Design the sleeve that holds a headstock's spindle bearings in line, whatever the accuracy of the welded box around it. 20 a year.

Distances run rearward from the sleeve's front face.

- Box: front wall with a 240 mm bore, its face at 30, eight M12 threads on a 270 circle. A ring with a 240 bore supports the tail from 525 to 557.
- Taper roller bearings: front 200 x 45 mm, its cup seated at 45; rear 180 x 38, seated at 512 and fitted from behind. The cups' inner bores there are 172 and 154, and the cages need room.
- Caps: four M6 on a 235 circle in front, driven through holes in the spindle's flange; six M8 on 210 behind, at 550.
- The spindle between the bearings is 125 across.

A roll puts 10 kN on the chuck, 195 mm in front of the face. The tailstock pushes up to 16 kN rearward. The bearings run in grease at 200 r/min.

The bearings must share one axis, so both cup seats are ground true to the outside of a single turned piece. I start from C45 hollow bar, which saves boring out 550 mm of solid.

The body is 239.92 mm across and slides into wall and ring. A flange, 296 mm across and 30 mm thick, takes the eight M12 screws and sets the depth. The cup seats are 0.06 mm under the cups' size, so the cups are pressed in and stay put.

Tailstock thrust reaches the front shoulder. Between its own 1 mm chamfer and the cup's rounded corner it bears from 184 to about 195 mm, an area of 3,300 mm², so 16 kN gives only 5 MPa. The shoulder bores, 182 and 168 mm, stand 5 and 7 mm a side outside the cups' own bores and leave the cages free. The wider bore runs only 60 mm behind the front seat. Beyond it the wall is 36 mm thick, which keeps the sleeve stiff between its two supports.

The model, in build123d:

```python
"""Cartridge. z runs forward along its axis, and its front face lies at z = -55."""

import math
from build123d import *

UP = (0, 0, 1)
DOWN = (0, 0, -1)
LOW = (Align.CENTER, Align.CENTER, Align.MIN)
CUT = Mode.SUBTRACT
PITCH = {3: 0.5, 4: 0.7, 5: 0.8, 6: 1, 8: 1.25, 10: 1.5, 12: 1.75, 16: 2, 20: 2.5, 24: 3}
CLEAR = {3: 3.4, 4: 4.5, 5: 5.5, 6: 6.6, 8: 9, 10: 11, 12: 13.5, 16: 17.5, 20: 22}


def ring(count, circle, z=0, start=0):
    return [(circle / 2 * math.cos(a), circle / 2 * math.sin(a), z) for a in (math.radians(start + 360 * k / count) for k in range(count))]


CHUCK_TURN = 53
NOSE_CIRCLE = 235
FRONT_BEARING, REAR_BEARING = (130, 200, 45, 34, 172, 191), (120, 180, 38, 29, 154, 172)
CARTRIDGE_Z, CARTRIDGE_D, CARTRIDGE_FLANGE, CARTRIDGE_CIRCLE, REAR_CAP_CIRCLE = (-605, -55), 240, 30, 270, 210
FRONT_SEAT_D, REAR_SEAT_D, CARTRIDGE_BODY = FRONT_BEARING[1] - 0.06, REAR_BEARING[1] - 0.06, CARTRIDGE_D - 0.08  # P7, P7 and f7
CUP_ZS, CUP_SHOULDERS = (CARTRIDGE_Z[0] + REAR_BEARING[2], CARTRIDGE_Z[1] - FRONT_BEARING[2]), (168, 182)  # shoulders and caps clear the cages
CARTRIDGE = dict(outside=[(CARTRIDGE_BODY, CARTRIDGE_Z[0]), (CARTRIDGE_BODY, CARTRIDGE_Z[1] - CARTRIDGE_FLANGE), (296, CARTRIDGE_Z[1] - CARTRIDGE_FLANGE), (296, CARTRIDGE_Z[1])],
                 bore=[(REAR_SEAT_D, CARTRIDGE_Z[0]), (REAR_SEAT_D, CUP_ZS[0]), (CUP_SHOULDERS[0], CUP_ZS[0]), (CUP_SHOULDERS[0], CUP_ZS[1] - 60), (CUP_SHOULDERS[1], CUP_ZS[1] - 60),
                       (CUP_SHOULDERS[1], CUP_ZS[1]), (FRONT_SEAT_D, CUP_ZS[1]), (FRONT_SEAT_D, CARTRIDGE_Z[1])])


def aim(point, way):
    return Plane(point, z_dir=way).location


def rods(points, way, d, length, mode=Mode.ADD):
    with Locations(*[aim(p, way) for p in points]):
        Cylinder(d / 2, length, align=LOW, mode=mode)


def drill(points, way, d, depth):
    rods(points, way, d, depth, CUT)


def tap(points, way, m, depth):
    """Blind tapped holes, drilled three pitches deeper than their thread."""
    drill(points, way, m, depth)
    drill(points, way, round(m - PITCH[m], 1), depth + 3 * PITCH[m])


def section(outside, bore=None, edge=0.5):
    """The half section of a round piece, as (diameter, z), with its square outer corners chamfered."""
    line = [Vector(d / 2, z) for d, z in outside + (bore or [(0, outside[0][1]), (0, outside[-1][1])])[::-1]]
    out = []
    for a, b, c in zip(line[-1:] + line, line, line[1:] + line[:1]):
        u, v = b - a, c - b
        if b.X and min(u.length, v.length) > 2.4 * edge and u.normalized().cross(v.normalized()).Z > 0.98:
            out += [b - u.normalized() * edge, b + v.normalized() * edge]
        else:
            out.append(b)
    return [(round(2 * p.X, 3), round(p.Y, 3)) for p in out]


def turn(outside, bore=None, edge=0.5, mode=Mode.ADD):
    with BuildSketch(Plane.XZ) as sketch:
        Polygon(*[(d / 2, z) for d, z in section(outside, bore, edge)], align=None)
    revolve(sketch.sketch, Axis.Z, mode=mode)


with BuildPart() as cartridge:
    turn(**CARTRIDGE, edge=1)
    drill(ring(8, CARTRIDGE_CIRCLE, CARTRIDGE_Z[1], 22.5), DOWN, CLEAR[12], CARTRIDGE_FLANGE)
    tap(ring(4, NOSE_CIRCLE, CARTRIDGE_Z[1], CHUCK_TURN + 45), DOWN, 6, 14)  # reached through the spindle flange's holes
    tap(ring(6, REAR_CAP_CIRCLE, CARTRIDGE_Z[0]), UP, 8, 13)

result = cartridge.part
```
